Torque passes from a cart's central reducer to a driven wheel through this part. At each end it carries a flanged coupling hub, 70 mm bore and 70 mm long, with a 20 x 12 x 63 key. The outer faces of the two flanges are 269 mm apart, and each hub's bore begins 2 mm inside its face. The joints beyond the flanges take up misalignment. Normally each of the two shafts carries half the drive, but if one wheel slips the other may see 2.7 kN m at 18 rpm, in both directions. A guard of 100 mm inside radius surrounds it, close above a dusty, hosed floor. Eighty a year are needed.

At 2.7 kN m the 70 mm ends, less their keyways, see about 43 MPa in torsion. The bore of the hubs sets this diameter, and plain C45 is enough for it.

The shaft is 265 mm long, so each end stops flush with its hub's bore, 2 mm behind the flange face. Between the hubs it grows to 80 mm over 125 mm. The two shoulders set the distance between the hubs when they are pressed on.

The ends are ground 0.06 mm over size for that press fit. It has to share the reversing torque, because a key alone, with 43 mm of straight flank standing 4.5 mm high, would press on its hub with about 400 MPa. Both keyways lie on the same side, so one clamping on the mill cuts them. They are closed at their ends and hold the keys lengthwise. A thin film of oil protects the steel only in store: above a hosed floor it is soon washed off, and the bare middle would rust. The 80 mm diameter between the hubs must therefore be degreased and painted over its 125 mm before the shaft is fitted, with the ground ends and the faces of the shoulders kept free of paint.

The part in FreeCAD (millimetres):

```python
"""Connecting shaft."""

import FreeCAD as App
import Part
from FreeCAD import Vector

TRACK_Y = 745  # middle of wheel and beam; inner gauge 1435 on 24 kg/m rail
ENDS = (1, -1)
COUPLING_KEY = (20, 12, 63, 7.5, 4.9)
SEAL_LAND = 80
COUPLING_SEAT = 70
R6 = 0.06
COUPLING_L = 70
COUPLING_GAP = 2
DRIVE_SHOULDER = 200
WHEEL_JOINT_Y = TRACK_Y - DRIVE_SHOULDER - COUPLING_L - COUPLING_GAP
CASE_FACE = 126
SHAFT_END = CASE_FACE + 6
CASE_JOINT_Y = SHAFT_END + COUPLING_L + COUPLING_GAP


def turned(profile):
    """A round piece from its (radius, z) outline."""
    outline = Part.makePolygon([Vector(r, 0, z) for r, z in profile])
    return Part.Face(outline).revolve(Vector(0, 0, 0), Vector(0, 0, 1), 360)


def shaft_profile(start, steps):
    """Outline of a stepped shaft; a step is (diameter, z of its end, lead-in chamfer)."""
    points, sizes = [(0, start)], [0, *[step[0] for step in steps], 0]
    for k, (d, end, edge) in enumerate(steps):
        r = d / 2
        points += [(r - edge, start), (r, start + edge)] if edge and d > sizes[k] else [(r, start)]
        points += [(r, end - edge), (r - edge, end)] if edge and d > sizes[k + 2] else [(r, end)]
        start = end
    return [*points, (0, start)] + [points[0]]


def shaft_keyway(key, diameter, z):
    """The room of a closed keyway on the +X side of a shaft."""
    x = diameter / 2 - key[3]
    r = key[0] / 2
    h = key[2] / 2 - r
    a, b = Vector(x, r, z - h), Vector(x, r, z + h)
    c, d = Vector(x, -r, z + h), Vector(x, -r, z - h)
    slot = Part.Wire([
        Part.LineSegment(a, b).toShape(),
        Part.Arc(b, Vector(x, 0, z + h + r), c).toShape(),
        Part.LineSegment(c, d).toShape(),
        Part.Arc(d, Vector(x, 0, z - h - r), a).toShape(),
    ])
    return Part.Face(slot).extrude(Vector(key[1], 0, 0))


LINK_HALF = (WHEEL_JOINT_Y - CASE_JOINT_Y) / 2 - COUPLING_GAP
CONNECTING_SHAFT = (-LINK_HALF, [(COUPLING_SEAT + R6, COUPLING_L - LINK_HALF, 1), (SEAL_LAND, LINK_HALF - COUPLING_L, 1), (COUPLING_SEAT + R6, LINK_HALF, 1)],
                    [(COUPLING_KEY, COUPLING_SEAT, e * (LINK_HALF - COUPLING_L / 2)) for e in ENDS])


def shaft(start, steps, keyways):
    part = turned(shaft_profile(start, steps))
    for keyway in keyways:
        part = part.cut(shaft_keyway(*keyway))
    return part


result = shaft(*CONNECTING_SHAFT)
Part.show(result)
```
